Each end of a wire-wound ceramic tube needs a terminal that grips the tube and joins the circuit: 8.3 A rms, 47 A for under a second, at up to about 350 °C. The tube is 40 mm in diameter but strays by 1% in firing, and grows far less than metal; a 1.4 mm resistance wire is welded along the terminal's outside over 8 mm. An M4 screw with 8 mm disc springs, 0.5 mm of spring travel and a nut crosses 27 mm from the tube's axis, and a 12 mm wide conductor is welded on between 36 and 47 mm from the axis, against a face 3 mm off the tube's centre plane. Yearly need: 8,000.

A slit collar suits a tube of uncertain size. A 1% change moves the girth by 1.26 mm, so the nominal 3 mm between the ears becomes 1.7 to 4.3 mm and never closes.

Stainless 430 resists the heat and grows about a third less than 304. Even so, the hot band gains about 0.33 mm of girth on the ceramic, which the screw's springs can follow within their 0.5 mm.

The strip is 12 × 1.5 mm, as wide as the conductor welded to it. At 8,000 a year a small stamping tool pays: pierce, shear, bend the ears, roll round. The ears turn out on inside radii of one thickness, which the steel forms safely.

One ear stops at 33 mm from the axis, just past the springs. The other runs on to 47 mm as a welding tag, so the current joint is separate from the clamping screw.

CAD program (OpenSCAD, mm):

```openscad
// Band. A slit collar: a sprung screw across the open ears draws it tight, and carries no joint of the circuit.

$fn = 96;

CLEAR = 4.5;  // M4 clearance hole, ISO 273
TUBE_D = 40;
BAND_W = 12;
BAND_T = 1.5;
BAND_OPEN = 18;
BAND_GAP = 3;  // between the ears when tight: 1.7 to 4.3, as a fired tube strays by 1%
// from the tube's axis; the longer ear is the welding tag
EAR_HOLE = 27;
EAR_TIP = 33;
TAG_TIP = 47;

r = TUBE_D / 2;
slit = BAND_GAP / 2;
leave = [r * sin(BAND_OPEN), r * cos(BAND_OPEN)];
knee = [slit, leave[1] + (leave[0] - slit) * tan(BAND_OPEN)];
bend = 2 * BAND_T;  // radius at the knee, on the slit side
bend_centre = knee + bend * [1, tan(45 - BAND_OPEN / 2)];

function arc(c, radius, from, to, n) =
    [for (i = [0:n]) let (t = from + (to - from) * i / n) c + radius * [cos(t), sin(t)]];

function reverse(p) = [for (i = [len(p) - 1:-1:0]) p[i]];

// one side of the band, from the bottom of the tube to the tip of the tag, t out from the tube
function side(t) = concat(
    arc([0, 0], r + t, -90, 90 - BAND_OPEN, 90),
    arc(bend_centre, bend - t, 270 - BAND_OPEN, 180, 24),
    [[slit + t, TAG_TIP]]
);

module half_band() {
    polygon(concat(side(0), reverse(side(BAND_T))));
}

module profile() {
    difference() {
        union() {
            half_band();
            mirror([1, 0]) half_band();
        }
        translate([-r, EAR_TIP]) square(r);
    }
}

difference() {
    linear_extrude(height = BAND_W, center = true) profile();
    translate([0, EAR_HOLE, 0])
        rotate([0, 90, 0])
            cylinder(d = CLEAR, h = TUBE_D, center = true);
}
```
